A serving robot's 5.9 kg battery stands in a window of the base plate, and this part keeps it down when the robot bumps over a sill; jolts can lift it with its own weight, 58 N. Measured from the battery's middle and the plate's top face, the battery is 181 mm long and 77 mm wide and rises 14 mm above the plate. The plate has M5 threads on the long centre line, 108.5 mm each way. A foam strip, 20 x 100 x 12 mm, lies lengthwise on the battery and should be squeezed by a third. Terminal fuses and cables begin 17 mm to one side of the centre line and must stay free. The robot works indoors. We need 50 a year.

The part has to bridge the battery, press on the foam and leave the terminals open. A strip of 2 mm aluminium 5052, laser-cut and bent to a top hat, does this without tooling.

The foam squeezed to 8 mm on a battery 14 mm proud puts the crown's underside 22 mm above the plate. The upright ends stand 3 mm clear of the battery. The strip is 24 mm wide, which covers the foam and stays 5 mm from the fuses. Each flange reaches 118.5 mm from the middle and has one 5.5 mm hole for an M5 screw, with flat metal under the whole head. The bends have a 2 mm inside radius.

The part in CadQuery (millimetres):

```python
"""Battery strap. x = y = 0 is the battery's middle and z = 0 its underside; the plate's top face lies at z = 153."""

import cadquery as cq

PLATE_Z = 183  # underside
PLATE_T = 5
PLATE_TOP = PLATE_Z + PLATE_T
BATTERY = (77, 181, 167)  # 12 V 20 Ah block
BATTERY_AT = (156, 20, 35)
STRAP_GAP = 8  # the strip is squeezed by a third
SHEET = 2  # thickness of the strap
CRADLE_FLANGE = 24
STRAP_WIDTH = 24
CRADLE_SCREW_Y = BATTERY[1] / 2 + 18
CLEAR = {3: 3.4, 4: 4.5, 5: 5.5, 6: 6.6, 8: 9}


def top_hat(crown_z, brim_z, width):
    """A strip bent over the battery, with a flange at each end."""
    wall, brim = BATTERY[1] / 2 + 4, BATTERY[1] / 2 + 4 + CRADLE_FLANGE
    t = SHEET / 2
    under = [(wall - t, crown_z - t), (wall - t, brim_z - t), (brim, brim_z - t)]
    upper = [(brim, brim_z + t), (wall + t, brim_z + t), (wall + t, crown_z + t)]
    right = under + upper
    left = [(-y, z) for y, z in reversed(right)]

    def at_bend(edge):
        return abs(edge.Center().y) < wall + SHEET

    return (
        cq.Workplane("YZ")
        .polyline(right + left)
        .close()
        .extrude(width / 2, both=True)
        # inside of the bends
        .edges("|X")
        .filter(at_bend)
        .edges("not (>Z or <Z)")
        .fillet(SHEET)
        # outside of the bends
        .edges("|X")
        .filter(at_bend)
        .edges(">Z or <Z")
        .fillet(2 * SHEET)
    )


over = PLATE_TOP - BATTERY_AT[2]
strap = top_hat(BATTERY[2] + STRAP_GAP + SHEET / 2, over + SHEET / 2, STRAP_WIDTH)
screw_holes = (
    cq.Workplane("XY", origin=(0, 0, over))
    .pushPoints([(0, CRADLE_SCREW_Y), (0, -CRADLE_SCREW_Y)])
    .circle(CLEAR[5] / 2)
    .extrude(SHEET)
)

result = strap.cut(screw_holes)
```
